This shaft takes the power of a water motor to a milling tool in a sewer robot. Heights are in mm from the axis on which the milling head swivels, toward the tool.
- Motor: hexagon socket, 9 across flats, from -10 to 2.5; above it a 10.55 bore up to 8, to be kept full of grease.
- Two bearings, 12 x 32 x 10, at 14 and 25.5, set by an M12 x 1 nut that lies from 8.7 to 14.
- Lip seal 17 x 32 x 5, at 36 to 41, where the housing ends.
- Tool: seats at 47 on a face at least 26 across; M14 x 2 hole, 20 deep.
- 10,000 rpm, 3 N·m at most, and 200 N sideways at 89.
- Grit and water outside. Tools are changed with hand tools.
- 40 a year.

At 10,000 rpm the seal rubs on a 17 mm track at 8.9 m/s, with grit close by. That calls for a hard, ground surface, so I choose 420 stainless, turned from both ends, then induction-hardened and ground on the bearing seats and the seal track. The edge at 35.5, over which the seal's lip slips on to its track, is a smooth ramp at 20°, 0.5 deep and 1.4 long. A 45° chamfer of that depth would be steep enough to cut or fold the lip.

Sideways load decides the strength. At the upper bearing's end, 200 N × 53.5 mm is 10.7 N·m, or 63 MPa on the 12 mm shaft. The 11 mm neck behind the tool's thread sees about the same. Both stresses reverse at every turn, and both sections end in a corner, at 35.5 and at 47, where a crack can start if it is left sharp. So each corner has a radius of 0.4, which clears the bearing's 0.6 chamfer and the tool's thread. These radii still raise the stress about 2.4 times at the bearing and 2.7 times at the neck, where the step is larger. The peaks are then near 150 and 175 MPa, against a fatigue limit of 200 or more. Torque adds little: 3 N·m gives 22 MPa at the grease ring's groove, 8.9 mm across.

The hexagon is 12 long and 0.04 under its socket, so it slides in freely. The neck above it carries a small O-ring that keeps the grease in.

Between housing and tool stands a 32 mm collar, 0.5 off the housing. It throws grit away from the seal, gives the tool its seat, and has two flats, 27 across, for the holding spanner. The M14 thread starts 4 above the seat, after a neck, so the tool can screw fully down.

The model, in build123d:

```python
"""Spindle. Its slinger throws the grit off the seal, and has flats for the spanner that holds it while the cutter is changed."""

from build123d import *

CUT = Mode.SUBTRACT
FAR = 100  # beyond any face of the body
LEAD_IN = 0.5
RAMP_L = 1.4  # length of the lead-in that the seal's lip slips over, at 20 degrees
CORNER_R = 0.4  # at the two sections that bend most
RUNNING = 0.04  # off the hexagon, so that it slides into its socket
FLANGE_BOSS = 41
LOWER_BEARING_Z = 14
UPPER_BEARING_Z = 25.5
SPINDLE_SEAL_D = 17
NUT_Z = 8.7
DRIVE_AF = 9
DRIVE_Z0 = -9
DRIVE_Z1 = 3
DRIVE_NECK_D = 10.5
DRIVE_RING_Z = 5.5
CUTTER_Z = 47
CUTTER_THREAD = 14
BEARINGS = {"6002": (15, 32, 9), "6902": (15, 28, 7), "7900": (10, 22, 6), "7201": (12, 32, 10), "6007": (35, 62, 14), "6912": (60, 85, 13)}
UP = (0, 0, 1)
SIDES = (-1, 1)


class C(float):
    """A corner's chamfer; a plain number there is a radius."""


def outline(*corners):
    """A sketch through corners (u, v), (u, v, radius) or (u, v, C(chamfer))."""
    turning = sum(a[0] * b[1] - a[1] * b[0] for a, b in zip(corners, corners[1:] + corners[:1]))
    with BuildSketch() as flat:
        Polygon(*[c[:2] for c in (corners if turning > 0 else corners[::-1])], align=None)
        for u, v, size in (c for c in corners if len(c) == 3):
            (chamfer if isinstance(size, C) else fillet)(flat.vertices().sort_by_distance((u, v, 0))[0], float(size))
    return flat.sketch


def oblong(u0, u1, v0, v1, r=0):
    with BuildSketch() as flat:
        with Locations(((u0 + u1) / 2, (v0 + v1) / 2)):
            RectangleRounded(abs(u1 - u0), abs(v1 - v0), r) if r else Rectangle(abs(u1 - u0), abs(v1 - v0))
    return flat.sketch


def disc(r, u=0, v=0):
    with BuildSketch() as flat:
        with Locations((u, v)):
            Circle(r)
    return flat.sketch


def hexagon(across_flats):
    with BuildSketch() as flat:
        RegularPolygon(across_flats / 2, 6, major_radius=False)
    return flat.sketch


def upward(sketch, z0, z1, mode=Mode.ADD):
    """Extrudes a plan (x, y) from z0 to z1."""
    extrude(Plane.XY.offset(min(z0, z1)) * sketch, abs(z1 - z0), dir=UP, mode=mode)


def turned(*corners, mode=Mode.ADD):
    """Revolves a section (r, z) about z."""
    return revolve(Plane.XZ * outline(*corners), Axis.Z, mode=mode)


bore, _, width = BEARINGS["7201"]
with BuildPart() as spindle:
    r, neck = bore / 2, DRIVE_NECK_D / 2
    groove = [(neck, DRIVE_RING_Z - 0.65), (neck - 0.8, DRIVE_RING_Z - 0.65), (neck - 0.8, DRIVE_RING_Z + 0.65), (neck, DRIVE_RING_Z + 0.65)]
    turned(
        (0, DRIVE_Z0), (neck, DRIVE_Z0, C(1)), *groove, (neck, NUT_Z), (r, NUT_Z + r - neck), (r, LOWER_BEARING_Z - 0.5), (r - 0.7, LOWER_BEARING_Z - 0.5), (r - 0.7, LOWER_BEARING_Z + 1.5), (r, LOWER_BEARING_Z + 1.5),
        (r, UPPER_BEARING_Z + width, CORNER_R), (SPINDLE_SEAL_D / 2 - LEAD_IN, UPPER_BEARING_Z + width), (SPINDLE_SEAL_D / 2, UPPER_BEARING_Z + width + RAMP_L), (SPINDLE_SEAL_D / 2, FLANGE_BOSS + 0.5), (16, FLANGE_BOSS + 0.5), (16, CUTTER_Z, C(1)),
        (5.5, CUTTER_Z, CORNER_R), (5.5, CUTTER_Z + 4), (CUTTER_THREAD / 2, CUTTER_Z + 4), (CUTTER_THREAD / 2, CUTTER_Z + 17, C(1.5)), (0, CUTTER_Z + 17),
    )
    upward(disc(r) - hexagon(DRIVE_AF - RUNNING), DRIVE_Z0, DRIVE_Z1, CUT)
    for side in SIDES:
        upward(oblong(-FAR, FAR, side * 13.5, side * FAR), FLANGE_BOSS, CUTTER_Z, CUT)

result = spindle.part
```
